- Carries a sensor magnet on the end of a wheel motor's hollow shaft, so that a chip can read the wheel's angle.
- Datum: the shaft's end face. The shaft is 6 mm outside with a 4.5 mm bore.
- Magnet: 6 mm across, 2.5 thick, magnetised across its diameter. Its free face belongs 12 mm from the datum.
- The sensor board's face lies at 15 and its chip stands 1.75 high, which leaves 1.25 mm of air.
- On the way the carrier passes through a fixed 9.5 mm hole.
- Speed to 1,400 rpm; no load but its own weight. Any wobble of the magnet shows up as angle error.
- It mustn't disturb the magnet's field.
- 800 a year.

Running true matters most, so this is a turned piece, and aluminium leaves the field alone. A 4.46 mm stem, 5 mm long, slides into the shaft's bore with 0.02 mm a side for glue. The shoulder behind it stops on the shaft's end and sets the depth.

The body is 7.5 mm across. That leaves a 0.7 mm wall round the magnet's 6.1 mm seat and 1 mm a side in the fixed hole. It is 11.5 mm long and the seat is 2 deep, so the magnet stands 0.5 mm proud, with its face at 12 mm.

Stem and seat lie at opposite ends, so the bar takes two chuckings; the second must grip true to the first.

The model, in CadQuery:

```python
"""Magnet carrier."""

import cadquery as cq

LEAD_IN = 0.3
SHANK_T = 6
CUP_L = 9
MOTOR_BORE = 4.5
PILOT_D = MOTOR_BORE - 0.04
MAGNET, MAGNET_SEAT, CARRIER_D, CARRIER_STEM, MAGNET_GAP = (6, 2.5), (6.1, 2), 7.5, 5, 3      # gap to the board, chip included
MAGNET_Z = MAGNET_GAP - SHANK_T - CUP_L
CARRIER_L = MAGNET_SEAT[1] - MAGNET[1] - MAGNET_Z


def spigot(d, length):
    """A pin along z with a lead-in at its tip."""
    return cq.Workplane("XY").circle(d / 2).extrude(length).edges(">Z").chamfer(LEAD_IN)


carrier = (
    cq.Workplane("XY")
    .circle(CARRIER_D / 2)
    .extrude(-CARRIER_L)
    .union(spigot(PILOT_D, CARRIER_STEM))
    .faces("<Z")
    .workplane(origin=(0, 0, 0))
    .hole(MAGNET_SEAT[0], MAGNET_SEAT[1])
)

result = carrier
```
